Design the upper skin of a detachable port wing. Datum: leading edge at the root seam; measures run outboard, aft and up from the chord plane.

- Chord 240 mm at the seam, 150 at 1,080 outboard, where the leading edge is 127 further aft. The top is 9.7% of the chord high. The lower skin meets it in the chord plane.
- Webs inside carry it, mostly about 31 mm apart.
- It is fixed at a rib 250 mm outboard and slides at the root. It must never press on the fairing at the seam, even at 60 °C in the sun.
- An aileron, 374 mm long, turns ±20° about a line through 755 outboard, 221.5 aft, swept back 3.1°. Its nose radius is 8.2 mm inboard and 7.1 outboard.
- Two thumb screws on 10 mm washers pass at 250 outboard, 76 and 210 aft.
- Suction: 1 kPa at 3.8 g.
- Yearly need: 50.

Ending the skin in the chord plane leaves an open shape without undercuts, so one simple tool can vacuum-form it from ASA, which stands sun and rain. Openings are routed afterwards.

It is 1 mm thick. Between webs 31 mm apart, 1 kPa bends it to only about 0.5 MPa, so stiffness and handling set the thickness. Toward the trailing edge it runs down to the chord plane as a land for the lower skin.

Heat decides the root end. From 20 to 60 °C the 249 mm inboard of the fixed rib grow by 249 x 40 x 0.000085 = 0.85 mm, so the skin starts 1 mm outboard of the seam.

The aileron's notch is 376.4 mm long and begins 5.8 mm ahead of the hinge line, so the skin still covers part of the round nose. Its corners have a 1.6 mm radius for the router. The two screw holes are 11.2 mm wide, and the washers pass through them to the rib.

CAD program (CadQuery, mm):

```python
"""Port upper skin. x runs outboard from the aircraft's middle, so the brief's datum lies at x = 145; y runs aft and z up from it."""

import cadquery as cq

SKIN = 1.0
SEAM = 0.7
RIM = 0.09
ROOT_X, TIP_X = 145, 1225
ROOT_CHORD, TIP_CHORD, TIP_SETBACK = 240, 150, 127
ROOT_GAP = 1  # the skins are fixed at the hardpoint, and slide over the root rib as they grow: 0.85 at 60 C
WING_THICK, WING_CAMBER = 0.15, 0.022  # of the chord
AILERON_X, AILERON_Y, AILERON_Z, AILERON_SWEEP, AILERON_L = 900, 221.5, 2, 3.1, 374
BOOM_X = 395
BOOM_SCREWS = [(76, 14), (210, 3)]
WAVE_D = {3: 7, 4: 9, 5: 10}
AILERON = cq.Location((AILERON_X, AILERON_Y, AILERON_Z), (0, 0, 1), AILERON_SWEEP)


def thickness(share):
    """Half the thickness of a NACA four-digit section of thickness 1, at that share of its chord."""
    return 5 * (0.2969 * share ** 0.5 - 0.126 * share - 0.3516 * share ** 2 + 0.2843 * share ** 3 - 0.1036 * share ** 4)


def foil_half(le, te, high, edge, inset=0.0, least=0.3):
    """Points (y, z) on the upper face of a section, from its nose to its trailing edge, which is twice edge thick. Inset under the surface, it ends where least is left."""
    spot = lambda s: cq.Vector(le + (te - le) * s, 2 * high * thickness(s) + edge * s)
    end = max(s / 400 for s in range(200, 401) if spot(s / 400).y >= inset + least) if inset > 0 else 1
    out = []
    for k in range(15):
        s = end * (k / 14) ** 2
        along = (spot(s + 1e-4) - spot(s)).normalized() if k else cq.Vector(0, 1)
        p = spot(s) + cq.Vector(along.y, -along.x) * inset
        out.append((p.x, max(p.y, 0.08 * min(k, 1))))
    return out


def wing_at(x):
    """Leading edge, trailing edge, and thickness above and below the chord."""
    share = (x - ROOT_X) / (TIP_X - ROOT_X)
    le, chord = TIP_SETBACK * share, ROOT_CHORD + (TIP_CHORD - ROOT_CHORD) * share
    return le, le + chord, chord * (WING_THICK / 2 + WING_CAMBER), chord * (WING_THICK / 2 - WING_CAMBER)


def wing_z(x, y, side):
    """Height of the wing's upper (side 1) or lower face."""
    le, te, above, below = wing_at(x)
    share = (y - le) / (te - le)
    return side * (2 * (above if side > 0 else below) * thickness(share) + SKIN * share)


def skin_face(x, inset):
    """The outer or inner face of the upper skin across x, from the nose aft."""
    le, te, above, _ = wing_at(x)
    points = [cq.Vector(x, y, z) for y, z in foil_half(le, te, above, SKIN, inset, least=0.1)]
    nose, tail = cq.Vector(0, 0, points[1].z), points[-1] - points[-2]
    return cq.Edge.makeSpline(points, tangents=[nose, tail], parameters=list(range(len(points))), scale=False)


def aileron_at(x):
    """Radius of the nose at x along the hinge."""
    at_x, at_y, _ = (AILERON * cq.Location((x, 0, 0))).toTuple()[0]
    return (wing_z(at_x, at_y, 1) - wing_z(at_x, at_y, -1)) / 2


NOTCH_L = AILERON_L + 2 * SEAM
NOTCH_Y = -0.7 * aileron_at(-NOTCH_L / 2)


def skin_openings():
    """What is routed out of the port wing's upper skin."""
    notch = (
        cq.Workplane(cq.Plane(AILERON))
        .center(0, NOTCH_Y + 40)
        .box(NOTCH_L + 1, 80, 80)
        .edges("|Z")
        .fillet(1.6)
    )
    screws = (
        cq.Workplane("XY")
        .pushPoints([(BOOM_X, y) for y, _ in BOOM_SCREWS])
        .circle(WAVE_D[5] / 2 + 0.6)
        .extrude(40, both=True)
    )
    return notch, screws


def skin():
    sections = []
    for x in (ROOT_X + ROOT_GAP + (TIP_X - ROOT_X - ROOT_GAP) * k / 11 for k in range(12)):
        outer, inner = skin_face(x, 0), skin_face(x, SKIN)
        edge, land = outer.endPoint(), inner.endPoint()
        corner = [edge, cq.Vector(x, edge.y, 0), cq.Vector(x, land.y, 0), land]
        sections.append(cq.Wire.assembleEdges([
            outer,
            *(cq.Edge.makeLine(a, b) for a, b in zip(corner, corner[1:])),
            inner,
            cq.Edge.makeLine(inner.startPoint(), outer.startPoint()),
        ]))
    above_rim = cq.Workplane("XY", origin=(0, 0, RIM)).box(3000, 1000, 60, centered=(True, True, False))
    sheet = cq.Workplane(obj=cq.Solid.makeLoft(sections)).intersect(above_rim)
    for opening in skin_openings():
        sheet = sheet.cut(opening)
    return sheet


result = skin()
```
